A sliding contact in a wiper motor needs a spring arm. There are three in each motor, so 1.5 million a year.

Take the button's centre as zero along the arm, and the top of the tinned brass strip that feeds it as zero height. The strip is 2.8 mm wide and free for your foot from 21 to 32 mm. A bar on the cover can hold down the last 2 mm of the foot. The track, on the underside of a turning wheel, is at height 11.6. The button, 2.5 mm across and 0.8 mm high, is welded on top of your arm. Neighbouring arms lie at 5 mm pitch.

The track moves away from the foot, at up to 60 rpm. The button should press with about 1.2 N and keep most of that after some tenths of a millimetre of wear. It carries about 5 A, in grease, at -30 to 80 °C.

Soft enough to forgive wear, yet strong enough to stay sprung: phosphor bronze strip, 0.4 mm thick and 2.8 mm wide, stamped and bent. It also solders and welds well.

A 5 mm foot lies flat on the strip, from 24.1 to 29.1 mm. The arm rises from it at 26 degrees for 23 mm, and a flat 4 mm tail carries the button in its middle, level with the track. It trails, so friction draws it along and cannot make it dig in.

The free reach of 24 mm gives a rate of about 0.3 N/mm. For 1.2 N the arm is formed nearly 4 mm too high and pressed down at assembly; 0.4 mm of wear then costs only about 0.13 N. Bending at the foot is 1.2 x 24.1 / 0.075 mm³ = 390 MPa, which calls for spring-hard strip. The bends have a 1.5 mm inner radius, almost four thicknesses, so that hard strip does not crack.

The model, in FreeCAD:

```python
"""Park finger, drawn as fitted, pressed down by the track. As formed, before assembly, it stands nearly 4 mm higher at the button.

x runs from the foot's end toward the button, whose centre is at x = 29.1; z = 0 is the top of the brass strip.
"""

from math import cos, radians, sin
import FreeCAD as App
import Part
from FreeCAD import Vector

FACE = 12
AXIS_Z = 34
RIM_Z = 18
WHEEL_Z = AXIS_Z - FACE / 2
FINGER_T = 0.4
FINGER_FOOT = 5
FINGER_RISE = 26
FINGER_BEND = 1.5
FINGER_TAIL = 4
BUTTON_H = 0.8
SPACER_H = 1.6
COVER_Z = RIM_Z - SPACER_H
BLADE_W = 2.8


def finger_arm():
    """The straight length of a park finger between its two bends, and the reach from its foot's end to its contact."""
    a, r = radians(FINGER_RISE), FINGER_BEND + FINGER_T / 2
    arm = (WHEEL_Z - BUTTON_H - COVER_Z - FINGER_T - 2 * r * (1 - cos(a))) / sin(a)
    return arm, FINGER_FOOT + arm * cos(a) + 2 * r * sin(a) + FINGER_TAIL / 2


a, r = radians(FINGER_RISE), FINGER_BEND + FINGER_T / 2
arm = finger_arm()[0]
bend = Vector(r * sin(a), 0, r * (1 - cos(a)))
half_bend = Vector(r * sin(a / 2), 0, r * (1 - cos(a / 2)))

# Middle line of the strip, along one edge of the blade
start = Vector(0, -BLADE_W / 2, FINGER_T / 2)
foot = start + Vector(FINGER_FOOT, 0, 0)
arm_start = foot + bend
arm_end = arm_start + Vector(arm * cos(a), 0, arm * sin(a))
tail = arm_end + bend
end = tail + Vector(FINGER_TAIL, 0, 0)


def long_side(d):
    """The edges of the strip's profile at a height d above its middle line, from the foot's end to the tail's."""
    flat = Vector(0, 0, d)
    half = Vector(-d * sin(a / 2), 0, d * cos(a / 2))
    steep = Vector(-d * sin(a), 0, d * cos(a))
    return [
        Part.LineSegment(start + flat, foot + flat).toShape(),
        Part.Arc(foot + flat, foot + half_bend + half, arm_start + steep).toShape(),
        Part.LineSegment(arm_start + steep, arm_end + steep).toShape(),
        Part.Arc(arm_end + steep, tail - half_bend + half, tail + flat).toShape(),
        Part.LineSegment(tail + flat, end + flat).toShape(),
    ]


up = Vector(0, 0, FINGER_T / 2)
bottom = long_side(-FINGER_T / 2)
top = long_side(FINGER_T / 2)
tail_end = Part.LineSegment(end - up, end + up).toShape()
foot_end = Part.LineSegment(start + up, start - up).toShape()
profile = Part.Wire(bottom + [tail_end] + top[::-1] + [foot_end])

result = Part.Face(profile).extrude(Vector(0, BLADE_W, 0))
Part.show(result)
```
